The blown HDPE tank of a spraying drone has a plain stub on top, 130 mm outside and bored to 125 mm. It needs a precise mouth for filling and closing. Use the mouth's top face as datum; the stub's rim is 18 mm below it.

The cap has a 130 × 3 mm inside thread, reaches 13 mm down and presses a flat rubber ring, 120 to 129.6 mm across, onto the top face. A strainer basket hangs in the mouth. It is 110 mm across under a flange of 119 mm, and must lift out by hand. At least 90 mm has to stay open for pouring.

The joint to the tank must be tight for good against pesticides and fertiliser, with 20 kg of liquid sloshing below. Quantity: 20,000 a year.

Blow moulding cannot hold a good thread or a flat sealing face, so the mouth is a separate injection moulding. It is HDPE like the tank, because the two can then be spin-welded with no glue for the chemicals to attack.

A 14 mm spigot, 124.6 mm across at its root, centres the neck in the stub. The shoulder above it lands on the stub's rim, and the weld forms there.

Above the shoulder the outside carries the 130 × 3 mm thread. It is moulded with 0.2 to 0.4 mm of stock and then cut on a lathe, so the mould needs no parting line across the thread. Run down to the shoulder, though, the thread would spoil the weld: its groove is 1.8 mm deep and would leave only 0.7 mm of the 2.5 mm wide rim to weld where it runs out. So the thread ends in a plain turned groove, 1.9 mm deep and 13 to 15 mm below the top, in which the tool is drawn out. That still covers the cap's 13 mm and keeps the last 3 mm above the weld plain. The model below shows the thread as a plain cylinder across its crests, with the groove at its end. The bore is 121 mm. That leaves a 4.5 mm wall under the thread's crests, at least 2.6 mm behind the groove, and a flat top face, 3.5 mm wide, for the rubber ring to seal on.

At the spigot's foot a 2 mm ledge narrows the bore to 111 mm. The strainer's flange rests on it, 30 mm below the top, and the basket passes through.

The part in build123d (millimetres):

```python
"""Filler neck. Spin-welded on the tank. Its thread is cut after moulding"""

import math
from build123d import *

def tan(degrees):
    return math.tan(math.radians(degrees))


TANK_WALL = 2.5
FILLER_D = 130
FILLER_L = 18
FILLER_THREAD, RUN_OUT, RUN_OUT_DEPTH = 15, 2, 1.9  # the thread ends in a groove, clear of the weld
FILLER_BORE = 121
FILLER_SPIGOT = 14
STRAINER_D, STRAINER_DEPTH = 110, FILLER_L + FILLER_SPIGOT - 2


def outline(corners, inset=0.0):
    """A face in XY through corners (x, y, radius), with its sides moved inward by inset."""
    points = [Vector(c[0], c[1]) for c in corners]
    hand = math.copysign(1, sum(a.cross(b).Z for a, b in zip(points, points[1:] + points[:1])))
    rounds = []
    for k, corner in enumerate(corners):
        come, go = (points[k] - points[k - 1]).normalized(), (points[(k + 1) % len(points)] - points[k]).normalized()
        tip = points[k] + Vector(0, 0, hand).cross(come + go) * (inset / (1 + come.dot(go)))
        radius = corner[2] if len(corner) > 2 else 0
        radius = radius and max(radius - inset * math.copysign(1, come.cross(go).Z * hand), 0.3)
        reach = radius * tan(come.get_angle(go) / 2)
        rounds.append((tip - come * reach, come, tip + go * reach))
    edges = []
    for (start, come, end), following in zip(rounds, rounds[1:] + rounds[:1]):
        if (end - start).length > 1e-6:
            edges.append(Edge.make_tangent_arc(start, come, end))
        if (following[0] - end).length > 1e-6:
            edges.append(Edge.make_line(end, following[0]))
    return Face(Wire(edges))


def spin(profile, at=((0, 0),), on=Plane.XY, mode=Mode.ADD):
    """A profile (radius, height, fillet) revolved at each of the places."""
    solid = Solid.revolve(Plane.XZ * outline(profile), 360, Axis.Z)
    add([on.location * Pos(x, y) * solid for x, y in at], mode=mode)


machined = True

r, bore, stock, foot = FILLER_D / 2, FILLER_BORE / 2, 0 if machined else 0.2, -FILLER_L - FILLER_SPIGOT
spigot = r - TANK_WALL - 0.2
with BuildPart() as neck:
    spin([(bore, 0), (r - 1, 0), (r + stock, -1 - stock), (r + 2 * stock, -FILLER_L), (spigot, -FILLER_L), (spigot - 0.2, foot),
          (STRAINER_D / 2 + 0.5, foot), (STRAINER_D / 2 + 0.6, -STRAINER_DEPTH), (bore - 0.35, -STRAINER_DEPTH)])
    if machined:  # the thread's run-out
        spin([(r - RUN_OUT_DEPTH, -FILLER_THREAD), (r + 1, -FILLER_THREAD), (r + 1, RUN_OUT - FILLER_THREAD),
              (r - RUN_OUT_DEPTH, RUN_OUT - FILLER_THREAD)], mode=Mode.SUBTRACT)

result = neck.part
```
